- Right half of the cabin roof on a flying car prototype. It comes off whenever the electronics under it are changed.
- Datum: the middle between the four rotors; x forward, y to the right, z up from the flat covers that it lies on.
- M5 threads in the aluminium frame below: x 1000 and −880, each at y 100 and 260; x 150 and −150 at y 935.
- The left half meets it at y 0.
- The covers' inner edges lie at x 975 in front, x −855 at the rear and y 900 at the side.
- Rotor guards of 770 mm radius, centred at x ±1090, y 1080, stand 33 mm above the covers and move a little in flight.
- A radio aerial reaches z 142 at x 45, y 93.
- The cabin should be open to the sky in several places, without glazing.
- Full sun, 30 K either side of the assembly temperature.
- Two a year.

At two a year, a large domed panel in full sun suits thermoformed ASA, 3 mm thick. The dome rises about 236 mm and clears the aerial by some 90 mm. At the front, the rear and the outer side, a flat margin rests on the covers and takes the screws.

The rotor guards cut into the plan, so the panel is trimmed to arcs of 772 mm radius, which leaves 2 mm of gap. The margin runs out there, and the rear arc cuts a little into the dome's foot. The centre edge stops 2 mm short of the middle.

ASA grows more than the aluminium below it: 67 × 10⁻⁶ × 1,880 mm × 30 K = 3.8 mm between the front and rear screws. The six holes are therefore 10 mm for M5 screws under wide washers, which gives 2.5 mm each way at each end.

Across the craft, the same holes allow the growth. If the side screws hold their end fast, the centre edge moves 67 × 10⁻⁶ × 935 mm × 30 K = 1.9 mm towards the middle, so it stands 2 mm back. With only 0.2 mm, the two halves would press together in the sun and push each other towards the rotor guards. The left half needs the same 2 mm, which its designer is asked for. The seam is then 4 mm wide at assembly and up to 8 mm in the cold, which does no harm in a roof that is open to the sky anyway.

Three openings lie within the panel, and a fourth runs out to the centre edge, to be shared with the left half. Their corners have radii of 25 mm or more, so that cracks don't start there.

The model, in build123d:

```python
"""Roof right. Here y points left, so this half lies at negative y, and the covers' top is at z 26.5."""

from functools import cache
from build123d import *

ROTOR_X, ROTOR_Y = 1090, 1080
MAIN_WHEEL_X = -490
GUARD_OUT = 770
SKIN = 1.5
CANOPY_T = 3
SEAM_GAP = 0.2
RIM = -60
FRAME_TOP = 25
DECK = FRAME_TOP + SKIN
WATERLINES = {
    -1010: [(1680, 0), (1660, 45), (1600, 90), (1520, 125), (1440, 150), (1360, 170), (1280, 190), (1090, 225), (800, 245), (600, 240), (450, 225), (340, 205),
            (260, 180), (210, 158), (180, 140), (160, 124), (146, 108), (136, 92), (129, 77), (123, 62), (118, 47), (114, 32), (111, 16), (108, 0)],
    -980: [(1910, 0), (1880, 72), (1785, 140), (1655, 195), (1520, 235), (1405, 262), (1290, 288), (1090, 326), (800, 362), (600, 378), (450, 382), (320, 378),
           (170, 368), (30, 345), (-60, 315), (-115, 280), (-150, 245), (-175, 210), (-192, 175), (-204, 140), (-214, 105), (-222, 70), (-228, 35), (-234, 0)],
    -930: [(2080, 0), (2048, 90), (1910, 170), (1722, 244), (1560, 290), (1430, 318), (1300, 344), (1090, 380), (800, 416), (600, 432), (450, 444), (320, 470),
           (150, 530), (-90, 620), (-340, 650), (-510, 620), (-560, 520), (-576, 430), (-590, 350), (-602, 280), (-614, 210), (-625, 140), (-635, 70), (-645, 0)],
    -880: [(2145, 0), (2112, 102), (1955, 188), (1755, 260), (1580, 304), (1436, 332), (1306, 355), (1090, 390), (800, 424), (600, 441), (450, 452), (312, 495),
           (135, 600), (-125, 725), (-430, 775), (-700, 750), (-722, 580), (-736, 455), (-748, 378), (-762, 305), (-775, 232), (-786, 160), (-796, 82), (-806, 0)],
    -810: [(2170, 0), (2138, 115), (1980, 205), (1775, 274), (1592, 316), (1440, 343), (1310, 364), (1090, 397), (800, 429), (600, 446), (450, 457), (310, 500),
           (130, 610), (-130, 738), (-435, 788), (-705, 762), (-734, 585), (-750, 465), (-790, 405), (-835, 335), (-865, 258), (-885, 178), (-900, 92), (-914, 0)],
    -705: [(2160, 0), (2128, 132), (1985, 228), (1780, 294), (1595, 337), (1440, 364), (1315, 381), (1090, 407), (800, 435), (600, 455), (450, 468), (310, 490),
           (130, 575), (-120, 700), (-390, 745), (-590, 708), (-645, 570), (-690, 470), (-810, 438), (-925, 388), (-990, 308), (-1022, 214), (-1042, 110), (-1060, 0)],
    -590: [(2105, 0), (2082, 142), (1962, 248), (1780, 316), (1595, 360), (1440, 386), (1320, 400), (1090, 420), (800, 446), (600, 470), (450, 492), (310, 510),
           (140, 545), (-80, 630), (-290, 675), (-450, 640), (-550, 545), (-660, 478), (-820, 444), (-1000, 402), (-1110, 335), (-1162, 240), (-1192, 125), (-1214, 0)],
    -500: [(2040, 0), (2022, 146), (1928, 262), (1765, 332), (1590, 378), (1440, 404), (1325, 416), (1090, 432), (800, 458), (600, 492), (460, 518), (320, 532),
           (160, 545), (-50, 558), (-270, 566), (-430, 558), (-540, 533), (-650, 498), (-820, 458), (-1040, 416), (-1185, 360), (-1262, 275), (-1298, 140), (-1322, 0)],
    -420: [(1975, 0), (1958, 148), (1882, 278), (1742, 345), (1585, 394), (1435, 426), (1335, 438), (1090, 448), (805, 476), (615, 514), (495, 548), (370, 575),
           (200, 598), (-20, 612), (-270, 622), (-460, 620), (-558, 595), (-650, 540), (-820, 480), (-1075, 442), (-1255, 400), (-1340, 305), (-1385, 155), (-1410, 0)],
    -360: [(1918, 0), (1903, 150), (1838, 290), (1712, 355), (1565, 406), (1428, 458), (1348, 464), (1090, 462), (810, 496), (625, 552), (525, 602), (420, 622),
           (240, 643), (0, 655), (-270, 670), (-475, 690), (-548, 672), (-622, 585), (-812, 458), (-1088, 408), (-1300, 422), (-1398, 335), (-1446, 170), (-1472, 0)],
    -300: [(1856, 0), (1842, 152), (1790, 300), (1677, 363), (1545, 416), (1428, 486), (1362, 468), (1090, 409), (808, 470), (610, 595), (538, 668), (450, 672),
           (255, 696), (0, 706), (-265, 720), (-460, 765), (-518, 735), (-597, 612), (-807, 464), (-1090, 404), (-1332, 440), (-1445, 378), (-1502, 192), (-1530, 0)],
    -170: [(1712, 0), (1702, 158), (1662, 312), (1590, 380), (1505, 436), (1430, 496), (1368, 467), (1090, 405), (805, 468), (583, 632), (490, 785), (440, 840),
           (262, 832), (0, 830), (-262, 845), (-420, 905), (-467, 825), (-579, 638), (-805, 468), (-1090, 405), (-1358, 458), (-1485, 450), (-1572, 245), (-1608, 0)],
    -105: [(1640, 0), (1630, 160), (1597, 312), (1545, 396), (1484, 466), (1432, 500), (1372, 467), (1090, 405), (805, 468), (575, 643), (461, 855), (428, 990),
           (280, 1020), (0, 1030), (-280, 1025), (-426, 1000), (-457, 863), (-574, 645), (-805, 468), (-1090, 405), (-1369, 465), (-1496, 490), (-1596, 275), (-1636, 0)],
    -78: [(1610, 0), (1601, 161), (1572, 312), (1529, 405), (1480, 478), (1434, 502), (1374, 468), (1090, 405), (805, 468), (574, 645), (455, 868), (419, 1100),
          (292, 1140), (0, 1140), (-292, 1140), (-419, 1100), (-454, 870), (-573, 646), (-805, 468), (-1090, 405), (-1372, 467), (-1501, 508), (-1603, 288), (-1645, 0)],
    -50: [(1578, 0), (1570, 162), (1545, 312), (1512, 415), (1476, 488), (1435, 504), (1375, 468), (1090, 405), (805, 468), (573, 646), (453, 873), (416, 1125),
          (295, 1156), (0, 1156), (-295, 1156), (-416, 1125), (-453, 873), (-573, 646), (-805, 468), (-1090, 405), (-1375, 468), (-1505, 525), (-1610, 300), (-1654, 0)],
}
ROOF_WINDOWS = [[(-190, 510, 30), (70, 480, 25), (115, 790, 25), (-215, 790, 25)],
                [(150, 480, 25), (310, 510, 60), (385, 650, 25), (205, 790, 25)],
                [(-310, 60, 30), (-310, 480, 40), (-640, 290, 50), (-690, 60, 30)],
                [(410, -400, 40), (860, -200, 80), (860, 200, 80), (410, 400, 40)]]
CANOPY_ROWS = [(-1000, 200, 0), (-940, 200, 0), (-870, 200, 0), (-850, 210, 0), (-830, 260, 0), (-690, 400, 90), (-450, 630, 178), (-220, 900, 225), (50, 925, 245),
               (290, 850, 228), (520, 520, 175), (780, 345, 90), (950, 250, 0), (970, 210, 0), (990, 200, 0), (1060, 200, 0), (1120, 200, 0)]  # x, half width, rise
CANOPY_SECTION = [(1, 0), (0.86, 0.27), (0.62, 0.76), (0.3, 0.97), (0, 1), (-0.3, 0.97), (-0.62, 0.76)]  # shares of half width and rise
CANOPY_REAR, CANOPY_FRONT, CANOPY_SIDE = -920, 1040, 970
CANOPY_MIDDLE = 2  # the centre edge's set-back; each half grows up to 1.9 towards the other in the sun
DECK_ROUND = [(-110, -0.25), (-85, -0.125), (-60, 0), (-35, 0.125), (DECK, 0.45), (DECK, 1)]  # z, share of the set-back
BROW_SETBACK, TAIL_SETBACK, SHOULDER_SETBACK = 130, 60, 10
SHOULDER_IN, SHOULDER_LOW, COWL_REAR, TAIL_FRONT = 900, -68, 975, -855
RING_GAP = 2
COVER_HOLE = 10
COWL_SCREWS, TAIL_SCREWS, SHOULDER_SCREWS = (1180, 1360), (-1080, -1230, -1400), (-275, 0, 275)  # x
TAB_SCREWS, SILL_SCREW = (100, 260), 935  # y
PANEL_X = -1530
PANEL_SCREW = 20
SWITCH_Y, SWITCH_WINDOW = 48, 38
BEAM_X = 150
HANGER_X = 1000
TAIL_STAY_X = -880
SADDLE_BOLT = 29
UP = (0, 0, 1)
SIDES = (1, -1)


def paired(stations):
    return [side * x for x in stations for side in SIDES]


PANEL_SCREWS, SADDLE_BOLTS = ([middle + x for x in paired([reach])] for middle, reach in ((PANEL_X, PANEL_SCREW), (MAIN_WHEEL_X, SADDLE_BOLT)))
ROOF_SCREWS = [*[(x, y) for x in (HANGER_X, TAIL_STAY_X) for y in TAB_SCREWS], *[(x, SILL_SCREW) for x in paired([BEAM_X])]]
SWITCHES = [(PANEL_X, y) for y in paired([SWITCH_Y])]
DECK_LOW = {"cowl": RIM + SEAM_GAP, "tail": RIM + SEAM_GAP, "shoulder": SHOULDER_LOW + SEAM_GAP, "canopy": 0}
DECKS = {  # reach as (x from, x to, y from, y to), wall, screw holes
    "cowl": ((COWL_REAR, 1700, -700, 700), SKIN, [*[(x, 0) for x in COWL_SCREWS], *[(HANGER_X, y) for y in paired(TAB_SCREWS)]]),
    "tail": ((-1700, TAIL_FRONT, -700, 700), SKIN, [*[(x, 0) for x in (*TAIL_SCREWS, *PANEL_SCREWS)], *[(TAIL_STAY_X, y) for y in paired(TAB_SCREWS)]]),
    "shoulder": ((-500, 500, SHOULDER_IN, 1200), SKIN, [*[(x, ROTOR_Y) for x in SHOULDER_SCREWS], *[(x, SILL_SCREW) for x in paired([BEAM_X])]]),
    "canopy": ((CANOPY_REAR, CANOPY_FRONT, CANOPY_MIDDLE, CANOPY_SIDE), CANOPY_T, ROOF_SCREWS),
}


def outline(corners):
    """A flat face from corners (u, v) or (u, v, radius)."""
    with BuildSketch() as sketch:
        Polygon(*[c[:2] for c in corners], align=None)
        for u, v, radius in (c for c in corners if len(c) == 3):
            fillet(sketch.vertices().sort_by_distance((u, v, 0))[0], radius)
    face = sketch.face()
    return face if face.normal_at().Z > 0 else -face


def blend(handles, t):
    """Point and slope of the curve that these handles fair; t = 0 lies at the second handle."""
    i = max(0, min(int(t), len(handles) - 4))
    f, g = t - i, 1 - t + i
    shares = ((g**3 / 6, f**3 / 2 - f * f + 2 / 3, g**3 / 2 - g * g + 2 / 3, f**3 / 6), (-g * g / 2, 1.5 * f * f - 2 * f, 2 * g - 1.5 * g * g, f * f / 2))
    return [[sum(w * p[k] for w, p in zip(share, handles[i:])) for k in range(3)] for share in shares]


def lofted(net, levels, stations, depth):
    """Points of the surface at a depth under its outside, three to a span, between two sections and two handles."""
    grid = []
    for level in range(3 * levels[0], 3 * levels[1] + 1):
        row, climb = zip(*(blend(column, level / 3) for column in zip(*net)))
        places = [(*blend(row, k / 3), blend(climb, k / 3)[0]) for k in range(3 * stations[0], 3 * stations[1] + 1)]
        grid.append([Vector(p) - Vector(along).cross(Vector(up)).normalized() * depth for p, along, up in places])
    return grid


def between(top, bottom):
    """The solid between two lofted surfaces."""
    def poles(line):
        spans = zip(line[::3], line[1::3], line[2::3], line[3::3])
        return [line[0]] + [p for a, b, c, d in spans for p in ((b * 18 - a * 5 - c * 9 + d * 2) / 6, (c * 18 - d * 5 - b * 9 + a * 2) / 6, d)]

    a, b = ([poles(column) for column in zip(*map(poles, grid))] for grid in (top, bottom))
    along, up = range(0, len(a) - 1, 3), range(0, len(a[0]) - 1, 3)
    patches = [[line[j:j + 4] for line in side[i:i + 4]] for side in (a, b) for i in along for j in up]
    patches += [[side[i][j:j + 4] for side in (a, b)] for i in (0, -1) for j in up]
    patches += [[[line[j] for line in side[i:i + 4]] for side in (a, b)] for i in along for j in (0, -1)]
    return Solid(Shell([Face.make_bezier_surface(patch) for patch in patches]))


def panel(patch, wall=SKIN, depth=0):
    return between(lofted(*patch, depth), lofted(*patch, depth + wall))


def both_sides(row):
    """A waterline carried five handles across the centre plane at the nose and three at the tail."""
    return [(x, -y) for x, y in row[5:0:-1]] + row + [(x, -y) for x, y in row[-2:-5:-1]]


def deck_net(inward, back, low=RIM):
    """The pod's rim carried up and rounded over into the flat deck."""
    level = len(WATERLINES) - 1
    for _ in range(8):
        (_, _, z), (_, _, rate) = blend([row[0] for row in POD], level)
        level += (low - z) / rate
    rim = [blend(column, level)[0] for column in zip(*POD)]
    return [[(x + inward[0] * share, y + inward[1] * share, z) for x, y, _ in rim] for z, share in DECK_ROUND + [(DECK, share) for share in (1.5, 1 + back, 1 + 1.5 * back)]]


POD = [[(x, y, z) for x, y in both_sides(row)] for z, row in WATERLINES.items()]
POD = [[tuple(Vector(a) * 2 - Vector(b)) for a, b in zip(POD[0], POD[1])], *POD, [tuple(Vector(a) * 2 - Vector(b)) for a, b in zip(POD[-1], POD[-2])]]
KEEL_TO_RIM = (0, len(WATERLINES) - 1)
PATCHES = {  # net, first and last section, first and last handle
    "front": (POD, KEEL_TO_RIM, (3, 18)),
    "rear": (POD, KEEL_TO_RIM, (16, 28)),
    "cheek": (POD, (3, 9), (4, 8)),
    "pane": (POD, (8, 14), (1, 7)),
    "flank": (POD, (6, 11), (19, 24)),
    "cowl": (deck_net((-BROW_SETBACK, 0), 5), (0, 6), (0, 8)),
    "shoulder": (deck_net((0, -SHOULDER_SETBACK), 29, SHOULDER_LOW), (0, 6), (15, 19)),
    "tail": (deck_net((TAIL_SETBACK, 0), 15), (0, 6), (25, 29)),
    "canopy": ([[(x, y, DECK + CANOPY_T + rise * share) for y, share in [(CANOPY_SIDE + 60, 0), (CANOPY_SIDE + 40, 0), (half + 25, 0), (half + 12, 0)] + [(half * u, v) for u, v in CANOPY_SECTION]]
                for x, half, rise in CANOPY_ROWS], (0, len(CANOPY_ROWS) - 3), (0, 8)),
}


def deck_plan(name):
    """A deck seen from above: its reach, less the rings."""
    x0, x1, y0, y1 = DECKS[name][0]
    with BuildSketch() as plan:
        Polygon((x0, y0), (x1, y0), (x1, y1), (x0, y1), align=None)
        with GridLocations(2 * ROTOR_X, 2 * ROTOR_Y, 2, 2):
            Circle(GUARD_OUT + RING_GAP, mode=Mode.SUBTRACT)
    return plan.face()


@cache
def deck(name):
    _, wall, screws = DECKS[name]
    with BuildPart() as cover:
        add(panel(PATCHES[name], wall))
        extrude(Pos(Z=DECK_LOW[name]) * deck_plan(name), 400, dir=UP, mode=Mode.INTERSECT)
        if name == "canopy":
            extrude([outline(window) for window in ROOF_WINDOWS], 400, mode=Mode.SUBTRACT)
        with Locations(*screws):
            Cylinder(COVER_HOLE / 2, 100, mode=Mode.SUBTRACT)
        if name == "tail":
            bore(SWITCH_WINDOW, 0, 2 * DECK, SWITCHES)
    return cover.part


def disc(d, z0, z1, at=((0, 0),), mode=Mode.ADD):
    with Locations(*[(x, y, (z0 + z1) / 2) for x, y in at]):
        Cylinder(d / 2, abs(z1 - z0), mode=mode)


def bore(d, z0, z1, at=((0, 0),)):
    disc(d, z0, z1, at, Mode.SUBTRACT)


shape = deck("canopy")

with BuildPart() as other:
    add(shape.mirror(Plane.XZ))

result = other.part
```
